This part holds the motor inside the largest joint of a robot arm, two per robot, 100 a year. Heights are from the face of the housing web on which it sits, positive toward the motor.

- The web is 8 mm thick with an 80 mm bore. Twelve M5 screws on a 100 mm circle come through it from the gear side and stand out 8 mm. They must clamp gear ring and web together so that friction holds 395 N m.
- Front rotor bearing, 40 × 52 × 7, from −5 to +2.
- Stator, 115 mm outside and 25 mm long, from 17.5. Its coils reach 6.5 mm beyond each end. The air gap to the rotor is only 0.6 mm.
- A rear flange closes the motor at 52. It centres in the 115 mm bore and is held by four M3 studs on a 121 mm circle, each midway between two of the gear's screws. They reach 5 mm into this part.
- The wave generator's hub, 44 mm, turns in the middle.

The housing leaves a way in of 129.6 mm diameter.

With a 0.6 mm air gap, the stator and the bearing must share one axis. Both seats open to the rear, so they are bored in one chucking: 115 mm for the stator and 52.02 mm for the bearing, which is bonded in. The part is turned from 6061-T6 bar.

In front, a 79.96 mm pilot centres it in the web. A lip of 48 mm bore stops the bearing and clears the turning hub by 2 mm.

The 10 mm base plate acts as the nut for the gear's screws. Friction of 0.15 at 50 mm radius asks 395 / (12 × 0.05 × 0.15) = 4.4 kN of each screw. Over 8 mm of M5 thread that is 4,400 / (π × 5 × 8 × 0.875) = 40 MPa of shear, which the alloy bears. The plate ends 1 mm short of the coils.

The outside is 127 mm, which passes the 129.6 mm way in and leaves a 6 mm wall. Four M3 threads for the rear flange go into the end of that wall.

The model, in build123d:

```python
"""Shoulder stator carrier. z = 0 is the joint's seam with the next module; the web's face, from which the brief counts, lies at z = 72.8, and z points toward the motor."""

from dataclasses import dataclass
from functools import cache
from math import cos, radians, sin, sqrt, tan
from build123d import *

DOWN = (Align.CENTER, Align.CENTER, Align.MAX)
SIDES = (-1, 1)
PITCH = {2: 0.4, 2.5: 0.45, 3: 0.5, 4: 0.7, 5: 0.8, 6: 1, 8: 1.25}
LEAD = 0.5  # lead-in chamfer
PLAY = 0.04  # taken off a pilot
SEAT_PLAY = 0.02
NIP = 0.2  # both rings of a crossed roller bearing, which are made up to 0.12 under width, stand this far out of their seats
HEAD_SEAT = {3: (7, 2), 4: (9, 2.5)}
RIM_SLOPE = 18
LID_SCREWS = 3
RIB_GAP = 0.8  # the cast ribs for the lid's screws are milled to stand at least this far from the drive board
BALL_BEARING_W, BALL_BEARING_RISE = 7, 12  # 68 series: width, and outside less bore
REAR_FLANGE_T = 5
REGISTER = 2
STANDOFF_H = 18
STAR_T = 2
LINING_T = 0.5
CLUTCH_L = 3
CLIP_T = 1.2
PRESSURE_T = 1
KEYWAY_DEPTH = 1.2
KEYWAY_RUN = 0.8
ENCODER_H = 4
ENCODER_GAP = 1
ENCODER_STEP = 1
ENCODER_RIM = 4
UNIT_L = 13
BRAKE_PIN_Z = 3


@dataclass(frozen=True)
class Shell:
    """Outside of a T-shaped housing: z runs from the seam to the lid, x along the branch."""
    od: float
    wall: float
    axis_z: float  # height of the branch's axis
    rim_z: float  # height of the slanted rim, on the axis
    lid_h: float
    branch_d: float
    branch_l: float
    branch_bore: float
    blend: float

    def rim_at(self, x):
        return self.rim_z + x * tan(radians(RIM_SLOPE))

    @property
    def lid_screws(self):
        return circle_points(self.od - 2 * self.wall, LID_SCREWS)


class JointSize:
    """One of the three sizes of joint module. Heights run from the seam toward the lid."""

    def __init__(self, **sizes):
        vars(self).update(sizes)
        self.socket_wall, (self.head_seat, self.head_sink) = (self.cover_d - self.spigot_d) / 2, HEAD_SEAT[self.radial_m]
        self.radial_thread = self.radial_l + self.head_sink - self.socket_wall + 1
        self.dowel_z, self.dowel_depth = 1.5 * self.dowel_d, self.dowel_l + 2.5 - self.socket_wall
        self.face_z = self.ring_t + NIP
        self.disc_z = self.ring_t + self.roller_w
        self.cup_z = self.disc_z + self.disc_t
        self.spline_z = self.cup_z + self.cup_l
        self.web_z = self.spline_z + self.spline_w
        self.carrier_z = self.web_z + self.web_t
        self.front_z = self.web_z + 3
        self.stack_z = self.carrier_z + self.plate_t + 1 + self.winding_h
        self.rear_z = self.stack_z + self.stack_l + self.winding_h + 1 + REGISTER
        self.deck_z = self.rear_z + REAR_FLANGE_T
        self.star_z = self.deck_z + BRAKE_PIN_Z - STAR_T / 2
        self.pressure_z = (self.star_z - LINING_T - PRESSURE_T, self.star_z + STAR_T + LINING_T)
        self.clutch_z, self.clip_z = self.pressure_z[0] - CLUTCH_L, self.pressure_z[1] + PRESSURE_T
        self.back_z = self.clutch_z - BALL_BEARING_W
        self.keyway_x, self.keyway_z = self.back_d / 2 - KEYWAY_DEPTH, self.pressure_z[0] - KEYWAY_RUN
        self.code_z, self.code_d = self.clip_z + CLIP_T + 1, self.star_d + 2 * ENCODER_RIM
        self.shaft_end = self.code_z + ENCODER_H
        self.tube_end = self.shaft_end + ENCODER_GAP + ENCODER_H
        self.board_z = self.deck_z + STANDOFF_H
        self.carrier_d = self.stator_d + 12
        self.standoff_pcd = self.stator_d + 6
        self.clamp_bore = self.clamp_pcd - 2 * self.clamp_m - 4
        self.rotor_bore = self.tube_d + 2
        self.generator_pcd = (self.front_d + self.rotor_bore) / 2
        self.motor_ring_bore, self.output_ring_bore = self.back_d - ENCODER_STEP, self.tube_d - ENCODER_STEP
        self.output_seal, self.inner_seal = (self.seal_d, self.seal_od, self.ring_t - 1), (self.tube_d, self.tube_d + 6, self.inner_seal_w)
        self.roller_bearing = (self.roller_d, self.roller_od, self.roller_w)
        self.front_bearing, self.rear_bearing = ((d, d + BALL_BEARING_RISE, BALL_BEARING_W) for d in (self.front_d, self.back_d))
        self.unit_r = self.star_d / 2 + 1 + UNIT_L / 2
        self.lead_r = (self.stator_d + self.air_gap_d) / 4 - 1
        self.lead_hole = round(3 * self.lead_d + 1)
        # The drive board; where the branch's plug lies on top, its lead goes down through a notch in the edge
        self.board_d, self.board_bore, self.unit_socket = self.carrier_d + 1, self.tube_bore + 2, self.unit_r + UNIT_L / 2
        self.rib_bore = self.board_d + 2 * RIB_GAP
        y = self.branch_socket[1]
        self.board_notch = (sqrt(self.board_d ** 2 / 4 - y ** 2), y) if y else None


SHOULDER = JointSize(
    name="Shoulder", shell=Shell(150, 5, 89, 145, 30, 146, 86.5, 116, 12), rated=270, peak=330, speed=120,
    spigot_d=128, spigot_l=13.5, radial_m=4, radial_n=12, radial_l=12, radial_z=6, dowel_d=5, dowel_l=16, cover_d=143, cover_w=10.8, dish_d=64, floor_t=15,
    ring_t=7, ring_m=4, ring_n=12, ring_l=12, ring_pcd=136, seal_d=90, seal_od=110, band_d=146, band_t=3,
    roller_d=80, roller_od=120, roller_w=16, disc_t=4, clamp_pcd=72, clamp_m=4, clamp_n=12, clamp_l=12,
    gear=32, spline_d=110, spline_w=14, spline_pcd=100, gear_m=5, spline_l=30, teeth_d=81.3,
    cup_l=23.8, boss_d=52, boss_bore=26, boss_t=6.8, boss_pcd=40, boss_m=8, boss_l=25, generator_l=20, tube_d=22, tube_bore=18, inner_seal_w=4,
    web_t=8, pilot_d=80, plate_t=10, front_d=40, back_d=35, star_d=70, clutch_n=300,
    stator_d=115, stack_l=25, winding_h=6.5, air_gap_d=87, rotor_d=72, slots=24, motor_nm=4.3,
    shaft_socket=50, branch_socket=(30, -22), motor_socket=55, lead_d=2)
WRIST = JointSize(
    name="Wrist", shell=Shell(90, 4, 61.2, 94, 23, 87, 54, 64, 7), rated=35, peak=56, speed=180,
    spigot_d=72, spigot_l=10.5, radial_m=3, radial_n=8, radial_l=10, radial_z=4.5, dowel_d=4, dowel_l=12, cover_d=84, cover_w=8.7, dish_d=46, floor_t=10,
    ring_t=5, ring_m=2.5, ring_n=8, ring_l=8, ring_pcd=81.5, seal_d=65, seal_od=72, band_d=88, band_t=2,
    roller_d=60, roller_od=76, roller_w=8, disc_t=3, clamp_pcd=54, clamp_m=3, clamp_n=8, clamp_l=10,
    gear=20, spline_d=70, spline_w=7.5, spline_pcd=62, gear_m=3, spline_l=16, teeth_d=50.8,
    cup_l=21.3, boss_d=32, boss_bore=16, boss_t=4.3, boss_pcd=24, boss_m=5, boss_l=16, generator_l=12, tube_d=15, tube_bore=12, inner_seal_w=3,
    web_t=4, pilot_d=50, plate_t=6, front_d=30, back_d=25, star_d=36, clutch_n=70,
    stator_d=60, stack_l=10, winding_h=4.5, air_gap_d=43, rotor_d=33, slots=18, motor_nm=0.5,
    shaft_socket=26.5, branch_socket=(32.5, 0), motor_socket=30.5, lead_d=1.6)
SPLINE_SCREWS = 12
BODY_L = 1080
SKIN_T = 1.5
JOINT_GAP = 1
SKIN_LOW = 85
DECK_Z = 572
POST = 40
END_POST_X = 230
END_POST_Y = BODY_L / 2 - SKIN_T - POST / 2
SILL_LOW = 24
BUMPER_H = 38
BUTTON_X = -300
STOP_Y = 110
BUTTON_Y = (-150, -70, 10)
SENSOR_SHELF = 76
SENSOR_AT = (END_POST_X + POST / 2 + SENSOR_SHELF / 2, END_POST_Y + 12 - SENSOR_SHELF / 2)
WHEEL_D = 200
AXLE_Z = WHEEL_D / 2
MOTOR_SQUARE = 60
SLIDE_X = 275
MOTOR_SLIDE_T = 30
MOTOR_PLUG_AT, MOTOR_PLUG, MOTOR_CABLE_D, LEAD_D = 96, (18, 14, 28), 8, 3
MOTOR_GROMMETS, LEAD_GROMMETS = [(side * 20, 0) for side in SIDES], [(84, end * 45) for end in SIDES]
GROMMET_PCD = 7


def circle_points(pcd, count, start=0):
    return [(pcd / 2 * cos(radians(start + k * 360 / count)), pcd / 2 * sin(radians(start + k * 360 / count))) for k in range(count)]


def on_face(points, z=0, flip=False):
    """Places on a level face; z of each points out of the metal."""
    return [Pos(x, y, z) * Rot(180 * flip, 0, 0) for x, y in points]


def half_section(*corners):
    """The sketch of a turned piece from its corners: (diameter, z) or (diameter, z, chamfer)."""
    spots = [Vector(c[0] / 2, c[1]) for c in corners]
    points = []
    for k, (spot, corner) in enumerate(zip(spots, corners)):
        beside = (spots[k - 1], spots[(k + 1) % len(spots)])
        points += [spot + (other - spot).normalized() * corner[2] for other in beside] if len(corner) > 2 else [spot]
    with BuildSketch(Plane.XZ) as section:
        with BuildLine():
            Polyline(points, close=True)
        make_face()
    return section.sketch


def drill(places, d, depth):
    with Locations(*places):
        Cylinder(d / 2, depth, align=DOWN, mode=Mode.SUBTRACT)


def tap(places, m, depth):
    """Blind threads, drilled three pitches deeper."""
    drill(places, m, depth)
    drill(places, m - PITCH[m], depth + 3 * PITCH[m])


@cache
def stator_carrier(j):
    nose, floor, seat = j.web_z + 1, j.carrier_z + j.plate_t, j.front_d + BALL_BEARING_RISE + SEAT_PLAY
    with BuildPart() as carrier:
        revolve(half_section((seat - 4, nose), (j.pilot_d - PLAY, nose, LEAD), (j.pilot_d - PLAY, j.carrier_z), (j.carrier_d, j.carrier_z, LEAD),
                             (j.carrier_d, j.rear_z), (j.stator_d, j.rear_z, LEAD), (j.stator_d, j.stack_z), (j.stator_d - 2.5, j.stack_z),
                             (j.stator_d - 2.5, floor), (seat, floor, LEAD), (seat, j.front_z), (seat - 4, j.front_z)), Axis.Z)
        drill(on_face(circle_points(j.spline_pcd, SPLINE_SCREWS), j.carrier_z, flip=True), j.gear_m, j.plate_t)
        if j is WRIST:  # here the screws end in the wall
            tap(on_face(circle_points(j.spline_pcd, SPLINE_SCREWS), j.carrier_z, flip=True), j.gear_m, j.plate_t)
        tap(on_face(standoff_points(j), j.rear_z), 3, 6.5)
    return carrier.part


def standoff_points(j):
    return circle_points(j.standoff_pcd, 4, 45)


def grommet_bores(count):
    return circle_points(GROMMET_PCD if count > 1 else 0, count)


LIGHT_H = SKIN_LOW - JOINT_GAP - SILL_LOW - BUMPER_H
JOINS, JOINTS, COUPLES, DRIVES, STOPS, SPRINGS, CABLES, WHEELS = ([] for _ in range(8))


def run(body, at, corners, radius=0):
    """A stretch of cable along straight lines, bent at each corner."""
    spots = [(at * Pos(corner)).position for corner in corners]
    ways = [(b - a).normalized() for a, b in zip(spots, spots[1:])]
    marks = [(spots[0], ways[0])]
    for spot, before, after in zip(spots[1:], ways, ways[1:]):
        back = radius * tan(radians(before.get_angle(after) / 2))
        marks += [(spot - before * back, before), (spot + after * back, after)]
    marks.append((spots[-1], ways[-1]))
    return [[body, [round(v, 2) for v in spot], [round(v, 4) for v in along]] for spot, along in marks]


def cable(d, *runs, finish="black rubber"):
    CABLES.append({"d": d, "finish": finish, "through": [mark for stretch in runs for mark in stretch]})


def wire(d, *corners, finish="grey plastic", body="chassis"):
    cable(d, run(body, Pos(), corners, 3.5 * d), finish=finish)


for hand, side, (x, y), source in zip(("left", "right"), SIDES, MOTOR_GROMMETS, (-113, -15)):  # motor, brake and encoder of each wheel
    tip, z = SLIDE_X - MOTOR_SLIDE_T / 2 - MOTOR_PLUG_AT - MOTOR_PLUG[2] / 2, AXLE_Z + (MOTOR_SQUARE + MOTOR_PLUG[1]) / 2
    cable(MOTOR_CABLE_D, run("chassis", Pos(), [(source, 110, 158), (source, 110, 230), (x, y, 230), (x, y, z), (side * 50, 15, z)], 28),
          run(f"{hand} suspension", Pos(), [(side * (tip - 5), 0, z), (side * tip, 0, z)]), finish="orange plastic")
YELLOW = "yellow plastic"
for k, y in enumerate((STOP_Y, *BUTTON_Y[:0:-1])):  # stop, reset and start buttons
    wire(4, (90, -80 - 12 * k, 420), (90, -80 - 12 * k, 475), (-220, -80 - 12 * k, 475), (BUTTON_X, y, 475), (BUTTON_X, y, DECK_Z - 40), finish=YELLOW)
LEAD_WAYS = {end: [(x + u, y + end * v) for u, v in grommet_bores(3)] for end, (x, y) in zip(SIDES, LEAD_GROMMETS)}
for side in SIDES:
    x = -100 + 20 * side
    wire(4, (x, -210, 372), (x, -390, 372), (side * 186, -390, 372), (side * (SENSOR_AT[0] - 16), 16 - SENSOR_AT[1], 372))  # obstacle sensors
    for end in SIDES:  # corner lights
        x, z = 10 + 5 * side * end + 10 * end, SILL_LOW + BUMPER_H + LIGHT_H / 2
        wire(LEAD_D, (side * 215, end * BODY_L / 2, z), (side * 215, end * 520, z), (side * 160, end * 520, 88), (side * 160, end * 120, 88),
             (*LEAD_WAYS[end][side], 88), (*LEAD_WAYS[end][side], 240), (x, -12, 285), (x, -12, 345), (x, -40, 345))

result = stator_carrier(SHOULDER)
```
